The right knee of our exoskeleton can be freed by a hand lever that pulls a Bowden cable. This arm carries lever and cable outboard of the thigh.

It stands on two 10 mm posts, 30 mm apart fore and aft, with M5 threads in their ends. Datum: the rear post's end.
- The lever pivots on the rear post, on a friction stack 18 mm across. It is 4 mm thick and runs 0.5 mm off the arm.
- The cable's barrel has an M5 thread 12 mm long. Its axis lies 5 mm off the arm's outer face, passes 16.8 mm behind and 83.3 below the datum, and points down and 10 degrees forward.
- Let the lever's flank come to rest 5.5 mm from that point.
- When raised, a 6 mm wide finger on the lever points forward, 22 degrees above the line of the posts. It must stop there.

The lever takes 100 N at 107 mm from its pivot. Ten a year.

Two stops and a cable anchor stand up from a thin arm, and all three must agree with the lever's angles. Milled from one piece of 7075-T6, they can't shift.

The arm is 4 mm thick and 11 wide. It links both posts, then runs down with one bend, at 12 mm behind and 45 below the datum, to the barrel. Round the rear post it widens to 19 mm, to back the whole friction stack. Post holes are 5.5 mm.

An 11 mm boss, 9 high, is tapped M5 across for the barrel. Its 5.5 mm radius is also just where the lever comes to rest, so no separate lower stop is needed.

The upper stop is a 6 mm stud, 16 mm ahead of the pivot and 4.5 high, as high as the lever's outer face. The finger meets it 14.8 mm from the pivot, so a pull of 100 N arrives as 100 x 107 / 14.8 = 720 N. At 2.5 mm above the arm that bends it with about 85 MPa.

The part in FreeCAD (millimetres):

```python
"""Release arm right. x points backward, y outboard, z up. The origin lies on the rear post's axis, 55 mm inboard of the datum at its end."""

import FreeCAD as App
import Part
from FreeCAD import Vector
from math import asin, cos, degrees, hypot, radians, sin

TUBE = 30
CLEAR = {3: 3.4, 4: 4.5, 5: 5.5, 6: 6.6, 8: 9}
MILL_RADIUS = 4.2  # hollow corners of milled outlines
POST_TOP = 55
LEVER_LENGTH = 107
LEVER_T = 4
LEVER_WIDTHS = (11, 6)
LEVER_REST = 25
LEVER_HUB = 19
FRICTION_T = 0.5
LEVER_SLACK, LEVER_STOP_X, LEVER_STOP_D = 7.5, -16, 6  # the lever comes to rest 7.5 degrees below LEVER_REST, the angle at which the wire comes taut
ARM_T = 4
ARM_WIDTH = 11
ARM_KNEE = (12, -45)
BOSS_REACH = 85
BOSS_D = 11
BOSS_HEIGHT = 9
BARREL_ANGLE = -10
OUT = Vector(0, 1, 0)


def polar(radius, angle):
    """(x, z) at an angle from straight down toward the rear."""
    return radius * sin(radians(angle)), -radius * cos(radians(angle))


def half_width(a, b):
    """From the middle of the arm to its right edge, on the way from a to b."""
    way = (b - a).normalize()
    return Vector(-way.z, 0, way.x) * (ARM_WIDTH / 2)


def plate(edges):
    """The arm's thickness of a closed outline at POST_TOP."""
    return Part.Face(Part.Wire(edges)).extrude(OUT * ARM_T)


ARM_FACE = POST_TOP + ARM_T
LEVER_FACE = ARM_FACE + FRICTION_T + LEVER_T
WIRE_Y = LEVER_FACE + 0.5
BOSS_AT = polar(BOSS_REACH, LEVER_REST - LEVER_SLACK - degrees(asin((BOSS_D + LEVER_WIDTHS[0] + (LEVER_WIDTHS[1] - LEVER_WIDTHS[0]) * BOSS_REACH / LEVER_LENGTH) / 2 / BOSS_REACH)))
BARREL_WAY = Vector(sin(radians(BARREL_ANGLE)), 0, -cos(radians(BARREL_ANGLE)))


def make_release_arm_right():
    """Bridges both posts. Its boss holds the barrel on which the sheath bears, and is the lever's rest; a small one is its upper stop."""
    r = ARM_WIDTH / 2
    hub = Vector(0, POST_TOP, 0)
    post = Vector(-TUBE, POST_TOP, 0)
    knee = Vector(ARM_KNEE[0], POST_TOP, ARM_KNEE[1])
    boss = Vector(BOSS_AT[0], POST_TOP, BOSS_AT[1])

    # from the front post to the hub
    up = Vector(0, 0, r)
    bridge = plate([
        Part.Arc(post + up, post - Vector(r, 0, 0), post - up).toShape(),
        Part.LineSegment(post - up, hub - up).toShape(),
        Part.LineSegment(hub - up, hub + up).toShape(),
        Part.LineSegment(hub + up, post + up).toShape(),
    ])

    # from the hub over the knee to the boss, which rounds the end
    s1, s2 = half_width(hub, knee), half_width(knee, boss)
    hollow = knee - (s1 + s2) * (r**2 / (r**2 + s1.dot(s2)))
    limb = plate([
        Part.LineSegment(hub + s1, knee + s1).toShape(),
        Part.Arc(knee + s1, knee + (s1 + s2).normalize() * r, knee + s2).toShape(),
        Part.LineSegment(knee + s2, boss + s2).toShape(),
        Part.LineSegment(boss + s2, boss - s2).toShape(),
        Part.LineSegment(boss - s2, hollow).toShape(),
        Part.LineSegment(hollow, hub - s1).toShape(),
        Part.LineSegment(hub - s1, hub + s1).toShape(),
    ])

    disc = Part.makeCylinder(LEVER_HUB / 2, ARM_T, Vector(0, ARM_FACE, 0), -OUT)
    arm = disc.multiFuse([bridge, limb]).removeSplitter()

    # hollow corners: four around the hub, one at the knee
    corners = []
    for e in arm.Edges:
        c = e.CenterOfMass
        if e.BoundBox.YLength > ARM_T - 0.01 and (
            abs(hypot(c.x, c.z) - LEVER_HUB / 2) < 0.01
            or hypot(c.x - hollow.x, c.z - hollow.z) < 0.01
        ):
            corners.append(e)
    arm = arm.makeFillet(MILL_RADIUS, corners)

    arm = arm.multiFuse([
        Part.makeCylinder(BOSS_D / 2, ARM_T + BOSS_HEIGHT, boss, OUT),
        Part.makeCylinder(LEVER_STOP_D / 2, LEVER_FACE - ARM_FACE, Vector(LEVER_STOP_X, ARM_FACE, 0), OUT),
    ]).removeSplitter()

    for at in (hub, post):
        arm = arm.cut(Part.makeCylinder(CLEAR[5] / 2, ARM_T + 2, at - OUT, OUT))
    barrel = Vector(BOSS_AT[0], WIRE_Y, BOSS_AT[1]) - BARREL_WAY * BOSS_D
    return arm.cut(Part.makeCylinder(5 / 2, 2 * BOSS_D, barrel, BARREL_WAY))


result = make_release_arm_right()
Part.show(result)
```
